- This layer bonds the cells of a solar panel to its rear glass and insulates them.
- Datum: panel centre, on the cells' mid-plane.
- Rear glass: 1128 x 1897 mm with 2 mm corner radii. Three 12 mm holes lie on the crosswise centre line, at 0 and ±368 mm.
- Cells: 0.13 mm thick, half of that on this side.
- Copper on this side: round wires reaching 0.365 mm from the mid-plane, and flat ribbons reaching 0.335 mm. None may touch the glass.
- Two ribbon tails, 6 x 0.4 mm, pass out through each hole.
- White print on the glass between the cells must stay visible, to reflect light.
- 1500 V DC, -40 to +85 °C, 25 years outdoors.
- Quantity: 200,000 a year.

The film has to flow round copper, stay clear and never let a wire reach the glass. A cross-linking polyolefin elastomer does this: it melts under vacuum, wets glass and cells, and then sets for good.

Thickness is the main choice. Stock of 0.45 mm, with its share of the cells' and copper's volume, becomes 0.52 mm. That leaves 0.16 mm over the wires and 0.19 mm over the ribbons. Stock of 0.3 mm would end at about 0.37 mm, with the wires practically on the glass.

It is cut from the roll to the glass outline, with three 12 mm holes in line with those in the glass for the tails. The recesses for cells, wires and ribbons are not cut; they form as the film melts round them.

The part in build123d (millimetres):

```python
"""Rear film."""

from build123d import *

LENGTH = 1903
WIDTH = 1134
COLUMNS, ROWS = 6, 10
CELL_W = 182
CELL_H = 91
CELL_T = 0.13
ROW_GAP, COLUMN_GAP, CENTRE_GAP = 1.4, 2, 12
ROW_PITCH, COLUMN_PITCH = CELL_H + ROW_GAP, CELL_W + COLUMN_GAP
STRING_L = ROWS * ROW_PITCH - ROW_GAP
GROUP_PITCH = 2 * COLUMN_PITCH
WIRES, WIRE_D = 16, 0.3
WIRE_Z = (CELL_T + WIRE_D) / 2
GLASS_INSET = 3
GLASS_R = 2
TAIL_HOLE_D = 12
GLASS_L, GLASS_W = LENGTH - 2 * GLASS_INSET, WIDTH - 2 * GLASS_INSET
FILM_STOCK = 0.45  # as cut from the roll
FILM_T = FILM_STOCK + (CELL_T + 0.015) / 2  # with its half of the cells and of the copper's mean thickness
RIBBON_W, END_RIBBON_W, RIBBON_GAP = 6, 5, 3
RIBBON_T = 0.4
RIBBON_REACH = COLUMN_PITCH - 4  # from the middle of a group
RIBBON_Z = (RIBBON_T - CELL_T) / 2
WIRE_OUT = RIBBON_GAP + RIBBON_W / 2 - 0.2  # from a string's end onto its ribbon
END_RIBBON_Y = CENTRE_GAP / 2 + STRING_L + RIBBON_GAP + END_RIBBON_W / 2
HALVES = (1, -1)
STRINGS = [(column, half) for column in range(COLUMNS) for half in HALVES]
LAID_AT = [Pos((column - (COLUMNS - 1) / 2) * COLUMN_PITCH, half * (STRING_L + CENTRE_GAP) / 2)
           * Rot(Z=0 if half == (-1) ** column else 180) for column, half in STRINGS]
WIRE_AT = GridLocations(CELL_W / WIRES, 0, WIRES, 1).locations


def ply(thickness, holes=False):
    with BuildPart() as sheet:
        with BuildSketch():
            RectangleRounded(GLASS_W, GLASS_L, GLASS_R)
            if holes:
                with GridLocations(GROUP_PITCH, 0, COLUMNS // 2, 1):
                    Circle(TAIL_HOLE_D / 2, mode=Mode.SUBTRACT)
        extrude(amount=thickness)
    return sheet.part


sheet = ply(FILM_T, holes=True)

with BuildPart() as string:  # one room for a string's cells, and a narrow rectangular one for each line of wires
    Box(CELL_W, STRING_L, 2 * (FILM_T - FILM_STOCK))
    with Locations(*WIRE_AT):
        Box(WIRE_D, STRING_L + 2 * WIRE_OUT, 2 * WIRE_Z + WIRE_D)
with BuildPart() as film:
    add(sheet)
    with Locations((0, 0, RIBBON_Z)):
        Box(2 * (GROUP_PITCH + RIBBON_REACH), RIBBON_W, RIBBON_T, mode=Mode.SUBTRACT)
        with GridLocations(GROUP_PITCH, 2 * END_RIBBON_Y, COLUMNS // 2, 2):
            Box(2 * RIBBON_REACH, END_RIBBON_W, RIBBON_T, mode=Mode.SUBTRACT)
    with Locations(*LAID_AT):
        add(string.part, mode=Mode.SUBTRACT)

result = film.part
```
